Design the folding blade for the clockwise rotors of a heavy washing drone: two blades to a rotor, each hinged on a 14 mm bush 42 mm from the shaft, in a 13 mm space between two thrust washers, with its tip on a circle of 1,422 mm. At 2,550 rpm each must lift 285 N for 17.5 N·m, and it pulls outward with about 7.3 kN; a 3 mm plate of 7075 aluminium, a disc of 32 mm with a tongue reaching 51 mm out from the hinge, is to be enclosed in the root to share that pull. The blades fly in spray and sun, and 1,200 of this hand are needed a year.

At 1,200 a year moulding beats laid-up carbon on labour. I choose PPS-GF40, which stays stiff when wet, moulded round the aluminium plate.

The root is an eye 40 across and 13 thick with a 14.3 bore. The pull over 25.7 x 13 mm averages 22 MPa, plastic and plate together. From there the blade thins to about 6.7, widens to a chord of 110 at 165 from the hinge, and narrows to 22 at the tip, 669 out. The angle falls from 19 degrees to 7, a pitch of about 22 inches over the working part. The neck is loaded harder than the eye: just past the plate, 51 out, plastic alone carries about 7.1 kN on some 280 mm2, which is 25 MPa, and the lift bends it there as well.

Flutter is the danger with a heavy plastic blade. Between 100 and 300 mm the thickest point moves from a third of the chord to a sixth, which brings the mass forward. Sections are sheared to their angle, not turned, so both faces draw from a two-part mould. Flutter speed and strength need a spin test.

CAD program (CadQuery, mm):

```python
"""Blade CW."""

import math
import cadquery as cq


def sin(degrees):
    return math.sin(math.radians(degrees))


def cos(degrees):
    return math.cos(math.radians(degrees))


def tan(degrees):
    return math.tan(math.radians(degrees))


SIDES = (-1, 1)
PROP_D = 1422
BLADE_BOLT_R = 42
BLADE_L = PROP_D // 2 - BLADE_BOLT_R
BLADE_ROWS = [(9, 17, 34, 12.6, 0), (29, 20, 43, 11.2, 0), (49, 23, 56, 6.9, 1), (69, 25, 70, 6.5, 8), (89, 28, 84, 6.6, 15), (120, 32, 103, 6.7, 19), (165, 34, 110, 6.7, 19),
              (220, 33, 104, 6.7, 17), (300, 30, 92, 6.6, 14.5), (390, 26, 79, 6.5, 12), (480, 21, 66, 6.4, 10), (570, 16, 53, 5.6, 8.5),
              (635, 10, 41, 4.3, 7.5), (BLADE_L, 0, 22, 2.6, 7)]  # 22 inch pitch: a rotor of two blades gives 315 N for 19 N m at 1900 rpm, 570 N for 35 N m at 2550
BLADE_BALANCE = (100, 300)  # along here the section's mass moves toward its leading edge, which puts flutter at about 3100 rpm
BLADE_STATIONS = [*range(9, 129, 10), *range(129, BLADE_L + 1, 20)]
BLADE_EDGE, BLADE_DROOP = 0.8, 4
BLADE_ROOT_D, BLADE_ROOT_T, BUSH_D = 40, 13, 14
TANG_T = 3
TANG_R = 16
TANG_KEY_D = 5
TANG_PIN_D = 4.5
TANG_TONGUE, TANG_KEYS = [(0, 13), (38, 16, 10), (51, 12, 4), (51, -5, 4), (40, -11, 10), (0, -10)], [(26, 8), (26, -4), (40, 3)]
TANG_PINS = [(12.5 * cos(a), 12.5 * sin(a)) for a in (0, 135, 225)]  # where the mould holds it, under the washers
BLADE_ROOT = [(BUSH_D / 2 + 0.15, -BLADE_ROOT_T / 2), (BLADE_ROOT_D / 2 - 0.1, -BLADE_ROOT_T / 2), (BLADE_ROOT_D / 2, 0),
              (BLADE_ROOT_D / 2 - 0.1, BLADE_ROOT_T / 2), (BUSH_D / 2 + 0.15, BLADE_ROOT_T / 2)]


def peg(at, d, low, high, draft=1):
    """A moulded boss or cored hole, d across at low and narrowing toward high."""
    length = abs(high - low)
    return cq.Solid.makeCone(d / 2, d / 2 - length * tan(draft), length, cq.Vector(*at, low), cq.Vector(0, 0, high - low))


def blade_row(x):
    """Leading edge, chord, thickness and angle at x, on smooth curves through the rows."""
    k = min(sum(row[0] <= x for row in BLADE_ROWS), len(BLADE_ROWS) - 1) - 1
    a, b = BLADE_ROWS[k], BLADE_ROWS[k + 1]
    before, after = BLADE_ROWS[max(k - 1, 0)], BLADE_ROWS[min(k + 2, len(BLADE_ROWS) - 1)]
    step = b[0] - a[0]
    t = (x - a[0]) / step
    return [(1 + 2 * t) * (1 - t) ** 2 * a[i] + t * t * (3 - 2 * t) * b[i] + t * (1 - t) ** 2 * step * (b[i] - before[i]) / (b[0] - before[0])
            + t * t * (t - 1) * step * (after[i] - a[i]) / (after[0] - a[0]) for i in (1, 2, 3, 4)]


def aerofoil(x, face):
    """The upper (1) or lower (-1) face across the blade, from the leading edge; sheared to its angle, so that both draw from the mould."""
    lead, chord, thick, angle = blade_row(x)
    camber, droop = 0.04 * chord * min(angle / 7, 1), BLADE_DROOP * (x / BLADE_L) ** 2
    taper = 1.75 - 0.75 * cos(180 * min(max((x - BLADE_BALANCE[0]) / (BLADE_BALANCE[1] - BLADE_BALANCE[0]), 0), 1))
    form = lambda f: math.sqrt(f) * (1 - f) ** taper
    half = lambda f: BLADE_EDGE / 2 + (thick - BLADE_EDGE) / 2 * form(f) / form(1 / (1 + 2 * taper))
    return [(lead - f * chord, (lead - f * chord) * tan(angle) + 4 * camber * f * (1 - f) + face * half(f) - droop) for f in (0, 0.03, 0.1, 0.2, 0.35, 0.55, 0.78, 1)]


def blade_section(x):
    upper, lower = [aerofoil(x, face) for face in (1, -1)]
    return (
        cq.Workplane("YZ", origin=(x, 0, 0))
        .spline(upper)
        .lineTo(*lower[-1])
        .spline(lower[::-1])
        .close()
        .val()
    )


def make_tang():
    base = cq.Workplane("XY", origin=(0, 0, -TANG_T / 2))
    tongue = base.polyline([c[:2] for c in TANG_TONGUE]).close().extrude(TANG_T)
    for x, y, radius in [c for c in TANG_TONGUE if len(c) > 2]:
        tongue = tongue.edges(cq.selectors.NearestToPointSelector((x, y, 0))).fillet(radius)
    return (
        cq.Workplane("XY", origin=(0, 0, -TANG_T / 2))
        .circle(TANG_R)
        .extrude(TANG_T)
        .union(tongue)
        .edges("|Z")
        .filter(lambda e: abs(math.hypot(e.Center().x, e.Center().y) - TANG_R) < 0.01 and e.Center().x > 0 and abs(e.Center().y) > 1)
        .fillet(10)
        .faces(">Z")
        .workplane(origin=(0, 0, 0))
        .pushPoints(TANG_KEYS)
        .hole(TANG_KEY_D)
    )


def make_blade_ccw():
    # PPS-GF40, stiff when wet
    root = cq.Workplane("XZ").polyline(BLADE_ROOT).close().revolve(360, (0, 0, 0), (0, 1, 0))
    blade = (
        cq.Workplane(obj=cq.Solid.makeLoft([blade_section(x) for x in BLADE_STATIONS]))
        .union(root)
        .cut(make_tang())
    )
    for face in SIDES:
        for at in TANG_PINS:
            blade = blade.cut(peg(at, TANG_PIN_D, face * BLADE_ROOT_T / 2 * 2, face * TANG_T / 2))
    return blade


def make_blade_cw():
    return make_blade_ccw().mirror("XZ")


result = make_blade_cw()
```
